A flag on a 7 mm glass-fibre rod marks our robot in traffic. Design the socket that holds the rod on the outside of the right side panel.

The rod is glued in, stands upright but for a 3° lean forward, and ends 770 mm above the socket's centre. Two M5 × 20 screws come from inside the body, 36 mm apart and square to the rod. They pass 13.5 mm of panel and backing before they reach your part. The panel is flat there. Keep within 50 mm of it, so that the wheels remain the widest point. A sleeve round the rod's foot will be shaped to suit.

Passers-by will tug at the flag: allow 10 N at the top. Rain and road salt. We need 100 a year.

A 10 N tug at 770 mm puts 7.7 N m on the socket, and the two screws 36 mm apart take that as about 214 N each when the tug is fore and aft, and as less when it is sideways. Aluminium is ample, so I turn the base from 6061-T6 bar and powder-coat it black against salt.

It is a disc 62 mm across and 30 mm thick, with its outer edge chamfered by 3 mm. The rod's hole enters through the rim. It is 7.1 mm wide, which leaves a film for glue, and 40 mm deep, over five rod diameters. Its axis lies 17 mm off the panel.

Two blind M5 threads, 11 mm deep, open in the back. The screws engage by 6.5 mm. Since the hole is square to the line of the screws, the 3° lean comes from turning the whole disc, and all drilling stays square.

CAD program (CadQuery, mm):

```python
"""Mast base, lying on its back. The origin is the middle of the face on the panel; z points away from the panel and y up along the rod."""

import math
import cadquery as cq

MAST_D, MAST_T, ROD_D = 62, 30, 7
MAST_BOLTS = 18
COARSE = {3: 0.5, 4: 0.7, 5: 0.8, 6: 1, 8: 1.25, 12: 1.75}


def tan(degrees):
    return math.tan(math.radians(degrees))


def tap_drill(d):
    return round(d - COARSE[d] + 0.01, 1)


def drilled(plane, origin, d, start, end):
    """A drill's cut along the plane's y axis, ending in the drill's point."""
    tip = math.copysign(d / 2 / tan(59), end - start)
    return (
        cq.Workplane(plane, origin=origin)
        .polyline([(0, start), (d / 2, start), (d / 2, end), (0, end + tip)])
        .close()
        .revolve(360, (0, 0, 0), (0, 1, 0))
    )


def tapped(x, d, depth):
    """Blind tapped holes, drilled three pitches deeper than the thread."""
    thread = cq.Workplane("XY", origin=(x, 0, 0)).circle(d / 2).extrude(depth)
    return thread.union(drilled("XZ", (x, 0, 0), tap_drill(d), 0, depth + 3 * COARSE[d]))


ROD_Z = MAST_T / 2 + 2
ROD_DEPTH = 40

result = (
    cq.Workplane("XY")
    .circle(MAST_D / 2)
    .extrude(MAST_T)
    .faces(">Z")
    .edges()
    .chamfer(3)
    .cut(drilled("XY", (0, 0, ROD_Z), ROD_D + 0.1, MAST_D / 2 + 1, MAST_D / 2 - ROD_DEPTH))
    .cut(tapped(-MAST_BOLTS, 5, 11))
    .cut(tapped(MAST_BOLTS, 5, 11))
)
```
